- Visible top cover of a palm-sized quadcopter. It also closes the bearings of the folding rear ducts.
- Datum: x forward from the front rotors, y left, z up; it sits on a frame at z = 35.
- Front grilles at (0, ±27.5), hoop radius 21.7 with lugs to 23, pull straight up past it.
- Rear ducts swing within radius 23.5 about (−53.5, ±27.5), save for three bulges on each, which reach 24.3; one points forward, and aft of the axle none comes within 4 of the middle.
- Fold axle: 6 diameter at x = −53.5, z = 32, pushed upward with 3.8 N, and 11 N while turning. No play is allowed in flight. It lies in two saddles of the frame, 6.2 wide and open upward, from 2.4 to 4 on either side of the middle.
- Stops: flat ducts bear upward at (−29.2, ±27.5, 35). Upright, a paddle 2 thick and 4.2 wide stands 5.5 above the axis.
- Screws of 1.4 mm, 10 long, from below at x = −6.3, −35.5 and −61.3, with their heads at z = 25.7 and the last at 28.5; the first two posts have seats 3.2 across, floor z = 31.
- Wires inside reach z = 40. The four from the rear motors lie in a fork of the frame at x = −44.9, 1.1 wide and open upward at z = 35, which the cover must shut.
- Nose window: 4.1 across, stem 2.8, axis z = 35.3.
- 100,000 a year.

As the visible piece, the canopy is ABS, injection moulded in a finely textured cavity. It parts at the rim and needs one slide, for the window's hole in the nose.

The wall is 1 mm. In plan it is a cross that fills the space between the four ducts, with an arched spine that rises to nearly z = 47 and clears the wires. The wings sweep back toward their tips, so that the front grilles' lugs can pass. Their rear edges overhang the flat ducts and stop them.

Two tongues reach down beside the axle's middle, each with a vee whose flanks face it at 40° from vertical. The upward push centres the axle there, which takes out play both upward and fore and aft. Screws at x = −35.5 and −61.3 lie on either side of that push. A cross rib meets the paddle in the upright position.

Screw bosses run up to the roof and have 1.1 mm pilots for the 1.4 mm screws. They are solid above the pilots and 3.5 mm thick where they meet the 1 mm roof, which leaves sink marks on the visible top, texture or not. A core up to the roof could be no wider than the pilot below it, and would still leave walls of 1.2 mm. So the top has a round dimple 3.8 across and 0.25 deep, like a sunk rivet, over each boss, and the sink mark falls inside it; the texture covers the fainter marks of the ribs. Panel lines are 0.25 deep on top and 0.2 down the walls.

The model, in CadQuery:

```python
"""Canopy."""

import cadquery as cq
from math import atan2, copysign, cos, degrees, hypot, radians, sin, tan

SIDES = (-1, 1)  # right, left
ROTOR_Y = 27.5
RIM_Z = 35
FOLD_X, FOLD_Z = -53.5, 32
WAIST_X = FOLD_X / 2
WALL = 1.0
DRAFT, LEAST_DRAFT = 0.8, 0.55
PLAY = 0.1  # least clearance between mouldings
DUCT_DEPTH = 6.5
FRONT_CLOCK = 65
LUG_ROOM_R, LUG_SWEEP_R = 23.3, 14  # toward their tips the canopy's wings sweep back so far from the front grilles' rear lugs
FLOOR_Z = RIM_Z - DUCT_DEPTH
SWING_R = 23.5  # room that a rear duct needs to turn
TAIL_HALF = ROTOR_Y - SWING_R
NOSE_X, TAIL_X, WING_Y = 5.6, -63.8, 29
NOSE_SEAT_Z = 32.3
AXLE_D = 6
SADDLE_D = 6.2
SADDLE_Y = 2.4
FORK_X = (-45.5, -44.3)
VEE_ANGLE, VEE_FOOT = 40, 1.8  # the canopy's two vees, into which the axle is pushed from below in flight
PADDLE_ROWS = [(0, 3), (2.6, 3), (4.3, 2), (5.5, 2)]
FINGER_T = 2.8
PILOT_D = 1.1
BOSS_D = 3.1
BODY_SCREWS, TAIL_SCREW, BODY_SCREW_L = [(-6.3, 0), (-35.5, 0)], (-61.3, 0), 10
POST_SEAT_Z = 31
CANOPY_FRONT_R = 22.6
SPINE_ROWS = [(-66, 3.3, 40.5, 3.9), (-56, 3.5, 42.9, 4.6), (-46, 4, 44.5, 7.6), (-36, 4.8, 45.6, 11), (-26, 5.1, 46.3, 12), (-18, 4.8, 46.4, 11.6),
              (-11, 4.3, 45.6, 9.6), (-5, 3.8, 43.7, 6.9), (0, 3.6, 40.7, 5.1), (3, 3.5, 38.1, 4.4), (5.5, 3.4, 35.6, 3.7)]
SPINE_CROWN, EDGE_R = 0.4, 0.6
SHOULDER_X, SHOULDER_HALF, SHOULDER_LEAN = -46.3, 5.9, 11.5
WING_SPAN = [(0, 43), (10, 42.8), (17, 42.2), (21.5, 41.4), (25, 39.9), (27.7, 37.7), (29.8, 34.9)]  # y, height
WING_CHORD = [(0, 0), (10, 0.2), (19, 1.3), (27, 6)]  # from the waist, drop
WING_X, WING_CORNER_R, WING_EDGE_R = (-50, -3), 1.6, 0.8
WING_BLEND = [0.2, 0.9, 1.3, 1.4, 1.4, 1.4, 1.3, 0.9, 0.2]  # its reach to each side, along the spine
NOSE_FACE = [(2.9, 38.2), (4.5, NOSE_SEAT_Z)]
NOSE_HALF = (3, 4)  # at its seat and at the rim
LENS_Z, LENS_D, LENS_STEM_D, LENS_SEAT_X, NOSE_INSIDE_X = 35.3, 4.1, 2.8, 2.4, 1.2
LINE_W, LINE_DEPTH = 0.3, 0.25
DIMPLE_D = 3.8  # as deep as the lines; the sink marks of the screw bosses fall inside
HATCH_LINE = [(-11.2, 0), (-11.2, 4.3), (-16.5, 6.2), (-22.5, 6.7), (-23.8, 5.5), (-32, 5.3), (-34, 6.5), (-43, 4.4), (-43, 0)]
WING_LINE = [(8, 16.9), (4.3, 12.4), (-4.3, 12.4), (-8, 16.9)]  # from the waist


def lean(height, angle=DRAFT):
    return height * tan(radians(angle))


def block(xs, ys, zs, taper=0.0):
    """A box between limits, drafted from the first of zs toward the second."""
    length, width, height = abs(xs[1] - xs[0]), abs(ys[1] - ys[0]), zs[1] - zs[0]
    draft = 2 * lean(abs(height), taper)
    return (
        cq.Workplane("XY", origin=(sum(xs) / 2, sum(ys) / 2, zs[0]))
        .rect(length, width)
        .workplane(offset=height)
        .rect(length - draft, width - draft)
        .loft(ruled=True)
    )


def turned(profile):
    """An (r, z) outline revolved about z."""
    return cq.Workplane("XZ").polyline(profile).close().revolve(360, (0, 0, 0), (0, 1, 0))


def post(d, zs, taper=DRAFT):
    """A round post or hole, d across at the first of zs."""
    return turned([(0, zs[0]), (d / 2, zs[0]), (d / 2 - lean(abs(zs[1] - zs[0]), taper), zs[1]), (0, zs[1])])


def plate(side_view, width):
    """An (x, z) outline, width thick about y = 0."""
    return cq.Workplane("XZ").polyline(side_view).close().extrude(width / 2, both=True)


def pilot(mouth, end):
    """A screw's pilot hole, with a lead-in at its mouth."""
    r, way, cone = PILOT_D / 2, copysign(0.25, end - mouth), lean(abs(end - mouth) / 2, LEAST_DRAFT)
    return turned([(0, mouth), (r + 0.25, mouth), (r + cone, mouth + way), (r - cone, end), (0, end)])


def spigot(root, tip):
    """The chamfered end of a boss."""
    r, way = BOSS_D / 2, copysign(0.25, tip - root)
    return turned([(0, root), (r + lean(abs(tip - root)), root), (r, tip - way), (r - 0.25, tip), (0, tip)])


def span(half, about=0.0):
    return (about - half, about + half)


def between_ducts(xs, half, front_r, rear_r):
    """The cross-shaped plan that the four ducts leave free."""
    return (
        cq.Sketch()
        .push([(sum(xs) / 2, 0)])
        .rect(xs[1] - xs[0], 2 * half)
        .reset()
        .push([(0, side * ROTOR_Y) for side in SIDES])
        .circle(front_r, mode="s")
        .reset()
        .push([(FOLD_X - 20, side * ROTOR_Y) for side in SIDES])
        .slot(40, 2 * rear_r, mode="s")
        .reset()
    )


def spine(inset=0.0):
    """The arched back of the canopy, from nose to tail."""
    sections = []
    for k, (x, top, z, foot) in enumerate(SPINE_ROWS):
        before, after = SPINE_ROWS[max(k - 1, 0)], SPINE_ROWS[min(k + 1, len(SPINE_ROWS) - 1)]
        rise, flare = (after[2] - before[2]) / (after[0] - before[0]), (foot - top) / max(z - RIM_Z, 3)
        drop = inset * (1 + rise ** 2) ** 0.5
        top, z = top + flare * drop - inset * (1 + flare ** 2) ** 0.5, z - drop
        low = RIM_Z - 5
        base = top + flare * (z - low)
        section = (
            cq.Workplane("YZ", origin=(x, 0, 0))
            .moveTo(top, z)
            .lineTo(base, low)
            .lineTo(-base, low)
            .lineTo(-top, z)
            .threePointArc((0, z + SPINE_CROWN), (top, z))
            .close()
            .val()
        )
        sections.append(section.fillet2D(EDGE_R, [v for v in section.Vertices() if v.Center().z > low + 1]))
    return cq.Workplane(obj=cq.Solid.makeLoft(sections))


def wings(inset=0.0):
    """The crowned body from which both wings are cut."""
    half = WING_SPAN[:0:-1]
    front_view = cq.Edge.makeSpline([cq.Vector(y, z, 0) for y, z in [(-y, z) for y, z in half] + WING_SPAN])
    chord = [(-x, -drop) for x, drop in WING_CHORD[:0:-1]] + [(x, -drop) for x, drop in WING_CHORD]
    sections = []
    for k in range(21):
        at, way = front_view.positionAt(k / 20), front_view.tangentAt(k / 20)
        y, z = at.x + inset * way.y, at.y - inset * way.x
        crown = [(WAIST_X + x, z + drop) for x, drop in chord]
        sections.append(
            cq.Workplane("XZ", origin=(0, y, 0))
            .spline(crown)
            .lineTo(crown[-1][0], 20)
            .lineTo(crown[0][0], 20)
            .close()
            .val()
        )
    return cq.Workplane(obj=cq.Solid.makeLoft(sections))


def tail_shoulder(side, inset):
    """What the tail loses at its side, behind a shoulder."""
    x, y, z = SHOULDER_X + inset / 2, SHOULDER_HALF - inset, RIM_Z - 2
    outline = [(x + 8, side * (y + 8)), (x, side * y), (TAIL_X, side * y), (TAIL_X, side * (y + 8))]
    wire = cq.Wire.makePolygon([cq.Vector(*p, z) for p in outline], close=True)
    way = cq.Vector(0, -side * lean(14, SHOULDER_LEAN), 14)
    return cq.Workplane(obj=cq.Solid.extrudeLinear(wire, [], way))


def wing_blend(valley, faces):
    """The hollow that blends a wing into the spine; it runs out at both ends."""
    sections = []
    for k, reach in enumerate(WING_BLEND):
        at = valley.positionAt(k / (len(WING_BLEND) - 1))
        normals = [face.normalAt(at) for face in faces]
        flank, top = sorted((cq.Vector(0, n.y, n.z).normalized() for n in normals), key=lambda n: n.z)
        out = (flank + top).normalized()
        up, along = ((out - n * out.dot(n)).normalized() * reach for n in (flank, top))
        root = at - out * 0.1
        sections.append(cq.Wire.assembleEdges([
            cq.Edge.makeThreePointArc(root + up, root + (up + along) * 0.33, root + along),
            cq.Edge.makeLine(root + along, root - out * 0.3),
            cq.Edge.makeLine(root - out * 0.3, root + up),
        ]))
    return cq.Solid.makeLoft(sections)


def canopy_body(inset=0.0):
    """The canopy's outside, or with inset the room in it."""
    low = RIM_Z - 4
    front_r, rear_r, half = CANOPY_FRONT_R + inset - lean(4, 1), SWING_R + inset - lean(4, 1), WING_Y - inset * 1.4
    lug_turn, lug_reach = radians(FRONT_CLOCK + 120), LUG_ROOM_R - LUG_SWEEP_R
    plan = (
        between_ducts((WING_X[0] + inset, WING_X[1] - inset), half, front_r, rear_r)
        .push([(lug_reach * cos(lug_turn), side * (ROTOR_Y - lug_reach * sin(lug_turn))) for side in SIDES])
        .circle(LUG_SWEEP_R + front_r - CANOPY_FRONT_R, mode="s")
        .reset()
        .vertices()
        .filter(lambda v: half / 2 < abs(v.Center().y) < half - 1)
        .fillet(2 * LUG_SWEEP_R - inset)
        .reset()
        .vertices()
        .filter(lambda v: abs(v.Center().y) > half - 1)
        .fillet(WING_CORNER_R - inset)
        .reset()
    )
    base = cq.Workplane("XY", origin=(0, 0, low))
    wing = base.placeSketch(plan).extrude(18, taper=1).intersect(wings(inset))
    if not inset:
        wing = wing.faces("%BSPLINE").faces(">Z").edges().fillet(WING_EDGE_R)

    plan = between_ducts((TAIL_X + inset, NOSE_INSIDE_X if inset else NOSE_X), half, front_r, rear_r)
    body = (
        cq.Workplane("XY", origin=(0, 0, low))
        .placeSketch(plan)
        .extrude(18, taper=1)
        .intersect(spine(inset))
        .union(wing)
    )
    if not inset:
        valleys = [e for e in body.edges().vals()
                   if e.Length() > WING_Y and SPINE_ROWS[4][1] + 1 < abs(e.positionAt(0.5).y) < SPINE_ROWS[4][3]]
        faces = body.faces().vals()
        blends = [wing_blend(valley, [face for face in faces if any(valley.isSame(e) for e in face.Edges())]) for valley in valleys]
        body = body.union(cq.Workplane("XY").newObject(blends))
    for side in SIDES:
        body = body.cut(tail_shoulder(side, inset))
    return body.cut(block((TAIL_X - 5, NOSE_X + 5), span(WING_Y + 5), (low - 5, RIM_Z - inset)))


def panel_lines():
    """Grooves round the hatch on the back and across each wing, and a dimple over each screw boss."""
    hatch = HATCH_LINE[1:-1] + [(x, -y) for x, y in HATCH_LINE[-2:0:-1]]
    runs = [hatch + hatch[:1]] + [[(WAIST_X + x, side * y) for x, y in WING_LINE] for side in SIDES]
    plan = cq.Sketch()
    for run in runs:
        for a, b in zip(run, run[1:]):
            dx, dy = b[0] - a[0], b[1] - a[1]
            plan = (
                plan.push([((a[0] + b[0]) / 2, (a[1] + b[1]) / 2)])
                .slot(hypot(dx, dy), LINE_W, angle=degrees(atan2(dy, dx)))
                .reset()
            )
    plan = plan.push([*BODY_SCREWS, TAIL_SCREW]).circle(DIMPLE_D / 2).reset().clean()
    lines = cq.Workplane("XY", origin=(0, 0, RIM_Z + 2)).placeSketch(plan).extrude(12)
    for top in (spine(), wings()):
        lines = lines.cut(top.translate((0, 0, -LINE_DEPTH)))
    return lines


def vee():
    """The room for the axle under the canopy: two flanks that it bears on, and a flat clear of it."""
    flank = [((AXLE_D / 2 + 0.03 - z * cos(radians(VEE_ANGLE))) / sin(radians(VEE_ANGLE)), z) for z in (VEE_FOOT - 0.1, AXLE_D / 2 + 0.2)]
    return plate(flank + [(-x, z) for x, z in flank[::-1]], 2 * TAIL_HALF + 1).translate((FOLD_X, 0, FOLD_Z))


def chin(xs):
    """The nose runs on below the rim, between the rings."""
    foot, rim = NOSE_HALF
    outline = [(foot, NOSE_SEAT_Z), (rim, RIM_Z), (-rim, RIM_Z), (-foot, NOSE_SEAT_Z)]
    return plate(outline, xs[1] - xs[0]).rotate((0, 0, 0), (0, 0, 1), 90).translate((sum(xs) / 2, 0, 0))


def lens_hole(reach=NOSE_X):
    r, stem = LENS_D / 2 + 0.1, (LENS_STEM_D + PLAY) / 2
    hole = turned([(0, NOSE_INSIDE_X - 0.4), (stem, NOSE_INSIDE_X - 0.4), (stem, LENS_SEAT_X), (r, LENS_SEAT_X), (r + lean(reach - LENS_SEAT_X, 1), reach), (0, reach)])
    return hole.rotate((0, 0, 0), (0, 1, 0), 90).translate((0, 0, LENS_Z))


EAR_Z = FLOOR_Z - FINGER_T

(x0, z0), (x1, z1) = NOSE_FACE
rake = (x1 - x0) / (z0 - z1)
part = (
    canopy_body()
    .union(chin((NOSE_INSIDE_X + 0.2, NOSE_X)))
    .cut(plate([(x0 - 3 * rake, z0 + 3), (x1 + rake, z1 - 1), (9, z1 - 1), (9, z0 + 3)], 14))
    .cut(canopy_body(WALL))
    .cut(panel_lines())
)
# the wing lines run on down the walls
for side in SIDES:
    for x, radius, centre in ((WING_LINE[0][0], CANOPY_FRONT_R, 0), (WING_LINE[-1][0], SWING_R, FOLD_X)):
        angle = degrees(atan2(side * (WING_LINE[0][1] - ROTOR_Y), WAIST_X + x - centre))
        groove = plate([(radius - 1, RIM_Z - 1), (radius + 0.2, RIM_Z - 1), (radius + 0.2 + lean(10, 1), RIM_Z + 9), (radius - 1, RIM_Z + 9)], LINE_W)
        part = part.cut(groove.rotate((0, 0, 0), (0, 0, 1), angle).translate((centre, side * ROTOR_Y, 0)))
# screw bosses, the rib that stops the paddle, the rib that shuts the leads' fork, and pads over the saddles, up to the roof
(knee, thick), roof, saddle = PADDLE_ROWS[2], 48, span(SADDLE_D / 2 - PLAY, FOLD_X)
inside = [spigot(roof, POST_SEAT_Z).translate((*at, 0)) for at in BODY_SCREWS]
inside += [post(BOSS_D, (RIM_Z, roof), -DRAFT).translate((*TAIL_SCREW, 0))]
inside += [block((FOLD_X + thick / 2, FOLD_X + thick / 2 + 1.1), span(3.4), (FOLD_Z + knee + PLAY, roof), -LEAST_DRAFT)]
inside += [block(span(0.45, sum(FORK_X) / 2), span(1.5), (RIM_Z + PLAY, roof), -LEAST_DRAFT)]
inside += [block(saddle, (side * (SADDLE_Y + PLAY), side * 3.4), (RIM_Z, roof), -DRAFT) for side in SIDES]
mid_wall = spine(WALL / 2)
for piece in inside:
    part = part.union(piece.intersect(mid_wall))
for at in BODY_SCREWS:
    part = part.cut(pilot(POST_SEAT_Z, EAR_Z + BODY_SCREW_L + 0.6).translate((*at, 0)))
part = part.cut(pilot(RIM_Z, FLOOR_Z + BODY_SCREW_L + 0.6).translate((*TAIL_SCREW, 0)))
# tongues that close the saddles, each with a vee over the axle
for side in SIDES:
    part = part.union(block(saddle, (side * (SADDLE_Y + PLAY), side * (TAIL_HALF - 0.2)), (FOLD_Z + VEE_FOOT, RIM_Z)))
part = part.cut(vee()).cut(lens_hole())

result = part
```
